Bearing for the wrist of a prosthetic hand. The wearer turns the hand by the other hand, slowly, up to 175° each way, and it must run without care or grease in warm, damp weather.

The ring's front has a round recess, 36.8 mm wide and 1.7 mm deep. Take the recess's floor as z = 0, positive into the ring. The ring is aluminium with a 26.5 mm bore, 9.7 mm long; a friction washer closes its far end and must not touch the bush. The hand's aluminium journal is 23.84 mm in diameter. Its flange has a flat face at z = −2, which a spring pulls against the bearing with 330 N. A stop pin, 1.5 mm thick, circles at 17.2 mm radius, so stay inside 16.4 mm there.

A load across a finger tips the joint with 7.8 N m, of which the spring's pull takes 5.3. Quantity: 300 a year.

Dry, slow turning against aluminium suits acetal, which turns cleanly from bar.

The body is 26.56 mm outside, a press of 0.06 mm. That closes the 24 mm bore by about as much and leaves 0.1 mm of play on the journal. I don't go tighter, because acetal swells when warm and damp and would seize. The price is rock: 0.1 mm over 9.5 mm is 0.6° at most.

The tipping moment left after the spring is 2.5 N m. If the bore alone takes it, over 6.3 mm between the contact centres, that is 400 N, or about 3.5 MPa on half the bore's length.

A 32 mm flange, 2 mm thick, takes the thrust: 330 N on 321 mm² is 1 MPa. It clears the stop pin's path. The body ends 0.2 mm short of the washer, so the spring's force goes into the ring. At the flange the bore is chamfered by 0.4 mm.

CAD program (build123d, mm):

```python
"""Wrist bush."""

from build123d import *

COLLAR_T = 2
JOURNAL_D = 24
RING_BORE = 26.5
WRIST_FLANGE_D = 32


def half_section(points):
    """A turned piece's section (radius, z), to revolve about z."""
    return Face(Wire.make_polygon([(r, 0, z) for r, z in points]))


def lathed(points, *cuts):
    with BuildPart() as piece:
        revolve(half_section(points), Axis.Z)
        if cuts:
            add(list(cuts), mode=Mode.SUBTRACT)
    return piece.part


def ring_section(bore, d, length, lead=0, mouth=0):
    r, inner = d / 2, bore / 2
    return list(dict.fromkeys([(inner + mouth, 0), (r, 0), (r, length - lead), (r - lead, length), (inner + mouth, length), (inner, length - mouth), (inner, mouth)]))


def bush_section(bore, d, length, flange_d, flange_t, mouth=0.15):
    return [(bore / 2 + mouth, -flange_t), (flange_d / 2, -flange_t), (flange_d / 2, 0), *ring_section(bore, d, length, 0.15)[1:], (bore / 2, mouth - flange_t)]


WRIST_BUSH = bush_section(JOURNAL_D, RING_BORE + 0.06, 9.5, WRIST_FLANGE_D, COLLAR_T, 0.4)

result = lathed(WRIST_BUSH)
```
